The squeegee of a cleaning robot hangs on an arm made of two upright steel cheeks, 3 mm thick. They need a tie that keeps them from turning against each other.

- The cheeks' inner faces are parallel and 60 mm apart.
- When one end of the squeegee rides over a bump, one cheek is twisted against the other about the tie's axis with about 100 Nm.
- Behind the tie a round link, 28 mm in diameter, stands upright between the cheeks. Its axis is 36 mm behind the tie's, and it needs a few millimetres of air.
- Dirty water splashes on it.
- One per machine, 300 a year. The joint is never taken apart.

Torsion calls for a closed section. A flat plate 86 × 3 mm between the cheeks would have a torsion constant of about 800 mm⁴. A round tube 25.4 mm in diameter with a 2 mm wall has 20,300, some 25 times as much, and takes less room.

At 100 Nm the shear stress is 100,000 / 1,596 = 63 N/mm², and over 60 mm the tube twists by about 0.2°. That is stiff enough for the blades to stay even.

The tube leaves 36 − 12.7 − 14 = 9.3 mm to the link behind it.

I take S235 tube because it welds directly to the steel cheeks. It is sawn square to 60 mm, with no holes or shaped ends, so its length also sets the gap between the cheeks while they are welded. It is powder coated with the finished arm.

CAD program (OpenSCAD, mm):

```openscad
// Arm tube.

$fn = 96;

HANDLE_D = 25.4;
HANDLE_WALL = 2;
FORK_IN = 60;

eps = 0.01;

bore = HANDLE_D - 2 * HANDLE_WALL;
outside = HANDLE_D;
high = FORK_IN;

difference() {
    cylinder(d = outside, h = high);
    translate([0, 0, -eps])
        cylinder(d = bore, h = high + 2 * eps);
}
```
